A crank high in the robot's calf moves the heel through a push rod. Design that rod; we need 80 a year.

- Both ends carry spherical bearings with outer rings 16 mm in diameter and 5 mm wide, pressed in. Ball centres are 223 mm apart.
- The lower pin runs sideways, the upper one fore and aft, so the two bearings stand square to each other.
- Seen from behind, the upper ball lies 9 mm further outboard than the lower one. The lower ball swivels 21° at most, and the foot's roll needs most of that.
- On its way the rod passes another crank's hub, which lies 8 mm in front of its centre line in mid-travel, and 3.2 mm with the toes fully down.

With the toes fully up, the crank is near its dead centre and pulls with up to 4.4 kN. With the toes fully down it pushes with up to 3.5 kN. Loads reverse at each step, and road dust gets in. It swings with the shin, so weight counts.

Buckling sets the material. A 6 x 6 mm shank 223 mm long buckles at π² x 210,000 x 108 / 223² = 4.5 kN in steel, 1.3 times the 3.5 kN push. In aluminium the same shank would fail at about 1.5 kN. I mill it from quenched and tempered 42CrMo4, in one piece, with no threaded ends to loosen.

The eyes are 20 mm across. Beside the bearing only 2 mm of metal remains on each side, about 24 mm² together, so a 4.4 kN pull gives a mean of about 180 MPa. That is the smallest section, and the stress is well below this steel's yield. Each ring is pressed against a small lip.

The shank steps 9 mm sideways between its ends. A straight rod would lean 2.3°, and take that from the lower ball's swivel. Large radii ease both bends.

At 6 mm thick, the rod passes the other crank's hub with 5 mm to spare in mid-travel, but with only 0.2 mm when the toes are fully down. That is too little: the balls let the rod turn about its own length, and at 4° its edge strikes the hub. Taking 1.5 mm off the rod's thickness would let it buckle at 1.9 kN. So I ask that crank's designer to mill the hub 1.5 mm lower on the half away from its arm, flush with its screw heads, which leaves 1.7 mm there and 0.9 mm over the other half. The upper ball lets the rod turn 15° at most, which brings its edge 3 x (cos 15° + sin 15° - 1) = 0.7 mm nearer, so it stays clear. The rod is fitted only beside a hub with this cut. The lower eye is milled first, then the shank and upper eye from both sides.

The model, in CadQuery:

```python
"""Long ankle rod."""

import math
import cadquery as cq

PRESS = 0.02
LEAD_IN = 0.4
EYE_SEAT = (16, 5)
LINK, EYE_R = 6, 10  # thickness of the push rods, radius of their eyes
LINKS = {"Long ankle rod": (223, 9), "Short ankle rod": (153, 9), "Waist rod": (73, 10)}  # between ball centres; how far the upper one lies outward


def between(low, high):
    """Selects what is centred between two heights."""
    return cq.selectors.BoxSelector((-50, -50, low), (50, 50, high))


def seat_bore(plane, origin):
    """The stepped bore of an eye, along the plane's Y axis, with its lead-in at the far end."""
    return (
        cq.Workplane(plane, origin=origin)
        .polyline([(0, -half), (seat - 0.5, -half), (seat - 0.5, -EYE_SEAT[1] / 2), (seat, -EYE_SEAT[1] / 2), (seat, half - LEAD_IN), (seat + LEAD_IN, half), (0, half)])
        .close()
        .revolve(360, (0, 0, 0), (0, 1, 0))
    )


name = "Long ankle rod"

centres, offset = LINKS[name]
half, seat, top = LINK / 2, (EYE_SEAT[0] - PRESS) / 2, math.sqrt(centres ** 2 - offset ** 2)

# Shank with its two gentle bends, rounded in the profile
profile = (
    cq.Sketch()
    .polygon([(-half, 0), (half, 0), (half, 17), (offset + half, top - 17), (offset + half, top), (offset - half, top), (offset - half, top - 17), (-half, 17), (-half, 0)])
    .vertices(cq.selectors.BoxSelector((-50, 16, -1), (50, top - 16, 1)))
    .fillet(30)
)
shank = cq.Workplane("YZ").placeSketch(profile).extrude(half, both=True)

# Upper eye, blended into the shank
upper_eye = cq.Workplane("YZ", origin=(0, offset, top)).circle(EYE_R).extrude(half, both=True)
rod = shank.union(upper_eye).edges("|X").edges(between(top - EYE_R, top - EYE_R + 1)).fillet(5.2)

# Lower eye, a quarter turn from the upper one, blended into its neck
neck = cq.Workplane("XZ").rect(LINK, 13, centered=(True, False)).extrude(half, both=True)
lower_eye = (
    cq.Workplane("XZ").circle(EYE_R).extrude(half, both=True)
    .union(neck)
    .edges("|Y").edges(between(EYE_R - 1, EYE_R)).fillet(5.2)
)

result = (
    rod.union(lower_eye)
    .cut(seat_bore("XY", (0, 0, 0)))
    .cut(seat_bore("YX", (0, offset, top)))
)
```
